This cover closes the palm side of an artificial left hand. The datum is the wrist's axis and face; x runs toward the little finger, z upward. Four knuckle housings, 14.5 mm wide, pass out of the top at x = −28.5, −8.5, 12.7 and 33.5, with their axes at z = 92.5, 97, 94.7 and 87.7. These axes lie 3, 5, 5 and 3 mm behind the wrist's; the first housing leans 3° toward the thumb, the second stands upright, and the others lean 2° and 4° toward the little finger. Each housing reaches from 8.5 mm in front of its axis to 13 mm behind it. On the front of each, 10 mm below its axis, a bearing cover 8.6 mm high stands out by 1.5 mm, and the ends of its shaft stand out at the sides by up to 1.4 mm. At the bottom it surrounds a 42 mm wrist block. The thumb leaves at the lower corner through a soft boot 39 mm high, centred 24 mm up. M2 screws go in at (−17.6, 69.5), (21.8, 69.5) and (35, 38), against a frame 8 mm in front of the axis, and at (5, 7.4), against an ear 19 mm in front. A back cover meets it along both sides, and a soft palm skin must be held on it. The fingers squeeze objects against it with about 50 N. Width is limited to 95 mm; 500 a year.

A hand's curved surface with bosses behind it calls for moulding, and PC-ABS comes out in its final colour. The shell ends at the palm's widest line, so with 1.5° of draft both tool halves pull straight and the joint falls at the side.

The wall is 2.5 mm. Where the skin lies, the outside is sunk by 1.2 mm so that the skin ends flush, and nine 4.8 mm holes take studs that are pulled through. Bosses under the four screws stand on metal, so tightening doesn't bend the wall. Gripping does: under the skin 1.3 mm is left, and the middle of the palm is about 35 mm from every screw. A flat disc of that thickness and radius, held at its rim, gives 2.5 mm under 50 N, with about 24 MPa in a plastic that yields near 50. The palm's curve stiffens the wall, but the thumb's opening beside it weakens it, so the first mouldings must be pressed there with 50 N.

At the top a deck closes the palm between the knuckles; it is 2 mm thick measured upright, and about 1.5 to 1.75 mm square to its slopes. Its notches widen toward the back and leave 0.5 to 0.75 mm beside each housing; higher up, where the shafts' ends stand out, they are wider and clear these by 0.2 mm. Three tongues reach back between the fingers to the other cover. The screw heads sink into wells 4.2 mm wide. The thumb's opening stays under the boot, so its edge is never seen.

The model, in CadQuery:

```python
"""Palm shell."""

import math
import cadquery as cq

CLEAR = {1.6: 1.8, 2: 2.2, 2.5: 2.7, 3: 3.4}
DRAFT, FINE_DRAFT, SHUT_DRAFT = 1, 0.6, 3
BLOCK_R = 21
BLOCK_TOP = 5
EAR_Y = (13, 19)
WORM_Z = -10
HALF_W = 7.25
FRAME_Y = (-8.5, 13)
COVER_T = 1.5
COVER_H = 8.6
SHAFT_HEAD = (4.8, 0.8)
CLIP_GROOVE = (1.9, 0.55)
FINGERS = {"index": (-28.5, 3, 92.5, -3, 35, 51), "middle": (-8.5, 5, 97, 0, 42, 51),
           "ring": (12.7, 5, 94.7, 2, 42, 42), "little": (33.5, 3, 87.7, 4, 35, 37)}
PALM = [(1.6, -24.5, 24.5, -24.5, 24.5, 2, 2, -2), (7, -31, 33, -26.7, 24.8, 2.4, 2.3, -6), (16, -37, 40.5, -28, 25.2, 3.1, 2.7, -10),
        (29, -40, 44, -27.3, 25.7, 4, 3.1, -11), (40, -40.5, 44.6, -23.5, 26, 5, 3.3, -10), (52, -40.5, 44.9, -17, 26, 6, 3.5, -5),
        (64, -40.5, 45, -13.4, 25.5, 7.5, 4, 0), (76, -40.5, 45, -11.6, 24.5, 8, 5, 2), (88, -40.2, 44.8, -8.6, 23, 8, 5.3, 2), (106, -39, 43.6, -3, 19, 7, 5, 2)]
PALM_ROWS = 15
PALM_MID = 4
PALM_DRAFT = 1.5
SHELL_WALL = 2.5
SHELL_GAP = 0.2
SKIN_T = 1.2
DECK_SLOPE, DECK_DROP, DECK_T, KNUCKLE_NOTCH, NOTCH_PLAY = 0.55, 3.6, 2, -11.3, 0.4
DECK_ENDS = (18.5, 18.2, 18.7)
WRIST_OPENING = 2 * BLOCK_R + 0.6
THUMB_OPENING = [(-46, 4.3), (-12, 4.3, 5), (-5.2, 19, 19), (-5.2, 36.8, 7), (-14.8, 43.4, 7), (-31.9, 43.6, 7), (-46, 39.4)]
THUMB_BITE = [(-40, 0), (-15, 0), (-6.7, 12, 8), (-6.7, 34, 10), (-21, 48), (-40, 48)]
SKIN_X, SKIN_TOP = (-33.5, 41.5), [(-33.5, 76.4), (-5, 77.6), (41.5, 71)]
SIDE_SEAMS, SEAM_W, SEAM_DEPTH = [(SKIN_TOP[0], (-43, 75)), (SKIN_TOP[-1], (47, 69.7))], 0.6, 0.5
SKIN_FLANK = [(-8, 17), (-15.2, 20), (-19, 30), (-17.8, 40), (-13.8, 52), (-11.7, 64), (-10.4, 76)]  # its edge on the little finger's side
SKIN_HEEL = [(-12, -4), (-14, 12), (SKIN_X[0], 30)]  # its edge under the boot
STUDS = [(-27, 71), (2, 73), (33, 66), (-27, 51), (-3, 52), (31, 50), (8, 31), (31, 28), (19, 10)]
STUD_D = 2.4
KNUCKLE_SCREWS, SIDE_SCREW, HEEL_SCREW = [(-17.6, 69.5), (21.8, 69.5)], (35, 38), (5, 7.4)
KNUCKLE_SEAT, SIDE_SEAT, HEEL_SEAT = -10, -14.5, 22  # under the screw heads
SHELL_BOSS = 6.4
SHELL_WELL = 4.2
WING_Y = (-8, -4.5)
KNUCKLES = [cq.Location((x, y, z), (0, 1, 0), fan) for x, y, z, fan, _, _ in FINGERS.values()]
SIDE = cq.Location(cq.Plane.named("YZ"))
FRONT = cq.Location(cq.Plane.named("XZ"))  # its offsets run toward -Y


def outline(at, corners):
    """A polygon on a plane; a third number rounds that corner."""
    face = cq.Face.makeFromWires(cq.Wire.makePolygon([cq.Vector(*corner[:2]) for corner in corners], close=True))
    for x, y, radius in (corner for corner in corners if len(corner) == 3):
        nearest = min(face.Vertices(), key=lambda v: (v.Center() - cq.Vector(x, y)).Length)
        face = face.fillet2D(radius, [nearest])
    return face.moved(at)


def rectangle(us, vs):
    return [(us[i], vs[k]) for i, k in ((0, 0), (1, 0), (1, 1), (0, 1))]


def both(size):
    return -size, size


def tapered(at, corners, start, end, draft):
    """A convex polygon between two offsets of its plane, with sides that lean out by the draft on the way; a third number rounds that corner."""
    grow, points = abs(end - start) * math.tan(math.radians(draft)), [cq.Vector(*corner[:2]) for corner in corners]
    sides = [(b - a).normalized() for a, b in zip(points, [*points[1:], points[0]])]
    normals = [side.cross(sides[0].cross(sides[1]).normalized()) for side in sides]
    moved = [point + (a + b) * (grow / (1 + a.dot(b))) for point, a, b in zip(points, [normals[-1], *normals], normals)]
    grown = [(point.x, point.y, *(radius + grow for radius in corner[2:])) for point, corner in zip(moved, corners)]
    wires = [outline(at * cq.Location((0, 0, offset)), shape).outerWire() for offset, shape in ((start, corners), (end, grown))]
    return cq.Solid.makeLoft(wires, True)


def cone(at, diameter, length, draft, way=-1):
    """A boss or a core pin along Y from 'at', which widens by the draft."""
    return cq.Solid.makeCone(diameter / 2, diameter / 2 + length * math.tan(math.radians(draft)), length, cq.Vector(*at), cq.Vector(0, way, 0))


def even(rows, count):
    """Rows at even steps on curves that pass through the given ones without overshoot."""
    steps = [math.hypot(b[0] - a[0], max(abs(v - u) for u, v in zip(a[1:], b[1:]))) for a, b in zip(rows, rows[1:])]
    rates = [[(v - u) / h for u, v in zip(a, b)] for a, b, h in zip(rows, rows[1:], steps)]
    slopes = [rates[0], *([2 * p * q / (p + q) if p * q > 0 else 0 for p, q in zip(a, b)] for a, b in zip(rates, rates[1:])), rates[-1]]
    out = []
    for i in range(count):
        s, k = i * sum(steps) / (count - 1), 0
        while k < len(steps) - 1 and s > steps[k]:
            s, k = s - steps[k], k + 1
        t, h = s / steps[k], steps[k]
        out.append([(1 + 2 * t) * (1 - t) ** 2 * a + t * (1 - t) ** 2 * h * p + t * t * (3 - 2 * t) * b + t * t * (t - 1) * h * q
                    for a, b, p, q in zip(rows[k], rows[k + 1], slopes[k], slopes[k + 1])])
    return out


def lean(height, draft=DRAFT):
    return height * math.tan(math.radians(draft))


def palm_arch(z, xs, seam, crown, fullness):
    """Half a section of the palm, from the seam over the crown to the seam. Its fullness counts from the palm's middle, and it leans in by the draft."""
    half, high, steps = (xs[1] - xs[0]) / 2, crown - seam, 16
    power, slope = max(2, fullness * (high / (crown - PALM_MID)) ** 1.4), lean(abs(high), PALM_DRAFT)
    turns = [(math.cos(math.pi * k / 400), round(math.sin(math.pi * k / 400), 9) ** (2 / power)) for k in range(401)]
    fine = [cq.Vector(sum(xs) / 2 + (half - slope * rise) * math.copysign(abs(c) ** (2 / fullness), c), seam + high * rise, z) for c, rise in turns]
    run = [0]
    for a, b in zip(fine, fine[1:]):
        run.append(run[-1] + math.hypot(b.x - a.x, 2 * (b.y - a.y)))
    points = []
    for k in range(steps + 1):
        s = run[-1] * k / steps
        i = min(sum(r <= s for r in run), 400) - 1
        points.append(fine[i] + (fine[i + 1] - fine[i]) * ((s - run[i]) / (run[i + 1] - run[i])))
    ways = [cq.Vector(-slope, way * high, 0).normalized() * (run[-1] / steps / 2) for way in (1, -1)]
    return cq.Edge.makeSpline(points, tangents=ways, parameters=list(range(steps + 1)), scale=False)


def palm_body(inset, side=0):
    """The palm's outer form, or the same form that much further in; with a side, only what lies before (-1) or behind (1) the seam."""
    rows, sections = even(PALM, PALM_ROWS), []
    for k, row in enumerate(rows):
        below, above = rows[max(k - 1, 0)], rows[min(k + 1, len(rows) - 1)]
        x0, x1, y0, y1 = (row[i] + (-1) ** (i + 1) * inset * math.hypot(1, (above[i] - below[i]) / (above[0] - below[0])) for i in range(1, 5))
        z, seam = row[0] - (0.1 * inset if k == 0 else 0), row[7] - 0.1 * inset + SHELL_GAP * (side > 0)
        fullness = [max(2, row[i] - 1.5 * inset * (above[i] - below[i]) / (above[0] - below[0])) for i in (5, 6)]
        arches = [palm_arch(z, (x0, x1), seam, *half) for half in zip((y0, y1), fullness)]
        if side:
            arches = [arches[side > 0], cq.Edge.makeLine(arches[0].endPoint(), arches[0].startPoint())]
        sections.append(cq.Wire.assembleEdges(arches))
    return cq.Solid.makeLoft(sections)


def under_deck(drop):
    """All below the scalloped deck that rises from the palm to the back of the knuckles."""
    crests = [(x, z - DECK_DROP - DECK_SLOPE * y - drop) for x, y, z, *_ in FINGERS.values()]
    corners = [(60, -40), (-60, -40), (-60, crests[0][1] - 8)]
    for (x, z), after in zip(crests, [*crests[1:], None]):
        corners.append((x, z + 3.3, 14))
        if after:
            corners.append(((x + after[0]) / 2, (z + after[1]) / 2 - 1.8, 2))
    corners.append((60, crests[-1][1] - 8))
    way = cq.Vector(0, 1, DECK_SLOPE)
    return cq.Solid.extrudeLinear(outline(cq.Location(way * -35) * FRONT, corners), way * 70)


def skin_field():
    """Where the silicone skin lies on the palm."""
    flank = (
        cq.Workplane("YZ", origin=(SKIN_X[1], 0, 0))
        .moveTo(*SKIN_FLANK[0])
        .spline(SKIN_FLANK[1:], includeCurrent=True)
        .polyline([(PALM_MID, SKIN_FLANK[k][1]) for k in (-1, 0)], includeCurrent=True)
        .close()
        .extrude(6, both=True)
    )
    return (
        cq.Workplane("XZ")
        .moveTo(*SKIN_TOP[0])
        .spline(SKIN_TOP[1:], includeCurrent=True)
        .polyline([(SKIN_X[1], -4), *SKIN_HEEL], includeCurrent=True)
        .close()
        .extrude(45)
        .cut(flank)
    )


def thumb_opening():
    bite = cq.Solid.extrudeLinear(outline(SIDE, THUMB_BITE), cq.Vector(-50, 0, 0))
    return cq.Workplane(obj=tapered(FRONT, THUMB_OPENING, 0, 35, SHUT_DRAFT)).intersect(bite)


def knuckle_notches(floor, start, end, xs=both(HALF_W + NOTCH_PLAY)):
    """Room for the fingers' frames above a floor; it widens from one y to the other."""
    corners = rectangle(xs, (floor, 20))
    return cq.Workplane("XY").newObject([tapered(knuckle * FRONT, corners, -start, -end, FINE_DRAFT) for knuckle in KNUCKLES])


def shell_screws():
    """Seat of each screw in the palm shell, and the y on which its boss stands."""
    return [*(((x, KNUCKLE_SEAT, z), WING_Y[0]) for x, z in KNUCKLE_SCREWS),
            ((SIDE_SCREW[0], SIDE_SEAT, SIDE_SCREW[1]), WING_Y[0]), ((HEEL_SCREW[0], -HEEL_SEAT, HEEL_SCREW[1]), -EAR_Y[1])]


def screw_boss(seat, y):
    """The boss under a shell's screw, from the y on which it stands."""
    return cone((seat[0], y, seat[2]), SHELL_BOSS, 20, DRAFT)


def screw_well(seat):
    return cone(seat, SHELL_WELL, 12, DRAFT).fuse(cone(seat, CLEAR[2] + 0.3, 8, -FINE_DRAFT, way=1))


CLIP_AT = -HALF_W - 0.1
SHAFT_END = CLIP_AT - CLIP_GROOVE[1] - 0.7

xs = [finger[0] for finger in FINGERS.values()]
room = (
    cq.Workplane(obj=palm_body(SHELL_WALL))
    .intersect(under_deck(DECK_T))
    .cut(cq.Workplane("XY").newObject([screw_boss(*screw) for screw in shell_screws()]))
)

deck = (
    cq.Workplane("XY", origin=(0, 0, 82))
    .polyline([(xs[-1], 0), (xs[0], 0), *((x, end) for span, end in zip(zip(xs, xs[1:]), DECK_ENDS) for x in span)])
    .close()
    .extrude(104 - 82)
)
# the side screw's boss reaches past the seam
side_boss = (
    cq.Workplane("XZ", origin=(0, WING_Y[1], 0))
    .moveTo(*SIDE_SCREW)
    .circle((SHELL_BOSS + 1) / 2)
    .extrude(WING_Y[1] - SIDE_SEAT - 1)
)
shell = (
    cq.Workplane(obj=palm_body(0, -1))
    .union(deck)
    .union(side_boss)
    .intersect(under_deck(0))
    .cut(room)
    .cut(knuckle_notches(KNUCKLE_NOTCH, -20, 20))
    # the tongues' ends pass between the knuckle shafts
    .cut(knuckle_notches(-SHAFT_HEAD[0] / 2 - SHELL_GAP, -4, 20, (SHAFT_END - SHELL_GAP, SHAFT_HEAD[1] - CLIP_AT + SHELL_GAP)))
    .cut(knuckle_notches(WORM_Z - COVER_H / 2 - 0.3, FRAME_Y[0] - COVER_T - 0.3, -6))
    .cut(thumb_opening())
)

seam_floor = palm_body(SEAM_DEPTH)
for (x0, z0), (x1, z1) in SIDE_SEAMS:  # the skin's upper seam runs on round both sides
    strip = (
        cq.Workplane("XZ", origin=(0, PALM_MID, 0))
        .polyline([(0.95 * x0, z0 - 0.1), (x1, z1 - 0.1), (x1, z1 - 0.1 - SEAM_W), (0.95 * x0, z0 - 0.1 - SEAM_W)])
        .close()
        .extrude(25)
    )
    shell = shell.cut(strip.cut(seam_floor))

result = (
    shell.cut(skin_field().cut(palm_body(SKIN_T)))
    .cut(cq.Workplane("XZ").pushPoints(STUDS).circle(STUD_D).extrude(35))
    .cut(cq.Workplane("XY").newObject([screw_well(seat) for seat, _ in shell_screws()]))
    .cut(cq.Workplane("XY").circle(WRIST_OPENING / 2).extrude(BLOCK_TOP + SHELL_GAP))
)
```
